- Guides an 18 mm rubber conduit round a bend on the side of a moving arm, where it changes from the top run to the side run. It has to keep the conduit from kinking and from slipping off sideways.
- Datum: the face of a 3 mm steel plate on the arm, with a round seat 95 mm across. The drum's axis stands square on the seat's middle, and welding is possible.
- The conduit's centre runs about 22 mm off the plate. The inside of its bend should be at least 40 mm in radius.
- The plate has a 6.6 mm vent hole, 32 mm from the axis, which must open into any hollow.
- Load: only the conduit's own pull. Dusty hall, 150 a year.

A hollow cup does the job with little weight on the arm. It is turned from S235 bar, welded to the plate by its open end and painted.

The barrel is 83 mm across, so the conduit bends on a 41.5 mm inside radius. Its seating edge lies within the 95 mm seat and leaves 6 mm all round for the weld. The conduit takes up 13 to 31 mm from the plate, and the barrel is 37 mm long up to the flange, so it can wander a little.

The flange is 95 mm across and 8 mm thick. It stands 6 mm above the barrel, enough to stop a conduit that is clipped on both sides of the bend. Its outer edge has a 5 mm chamfer.

The wall is 2 mm and the closed end 3 mm. The bore of 79 mm takes in the plate's vent hole, so the hollow isn't sealed by the weld.

The part in build123d (millimetres):

```python
"""Conduit drum. Keeps the conduit in an easy bend between its top run and its side run."""

from build123d import *

DRUM_D = 95
DRUM_L = 45


def section(*corners, sphere=None):
    """Half the section of a round piece through corners (diameter, z) or (diameter, z, chamfer). Neighbours that lie on the sphere of that radius are joined along it."""
    given, points = [Vector(c[0] / 2, 0, c[1]) for c in corners], []
    for k, (corner, point) in enumerate(zip(corners, given)):
        ways = [(given[j % len(given)] - point).normalized() for j in (k - 1, k + 1)]
        points += [point + way * corner[2] for way in ways] if len(corner) > 2 else [point]
    curved = lambda a, b: sphere and abs(a.length - sphere) + abs(b.length - sphere) < 1e-6
    return Face(Wire([Edge.make_three_point_arc(a, (a + b).normalized() * sphere, b) if curved(a, b) else Edge.make_line(a, b)
                      for a, b in zip(points, points[1:] + points[:1])]))


d = DRUM_D - 12
with BuildPart() as drum:
    revolve(section((d - 4, 0), (d, 0, 0.5), (d, DRUM_L - 8), (DRUM_D, DRUM_L - 8, 0.5), (DRUM_D, DRUM_L, 5), (0, DRUM_L),
                    (0, DRUM_L - 3), (d - 4, DRUM_L - 3)), Axis.Z)

result = drum.part
```
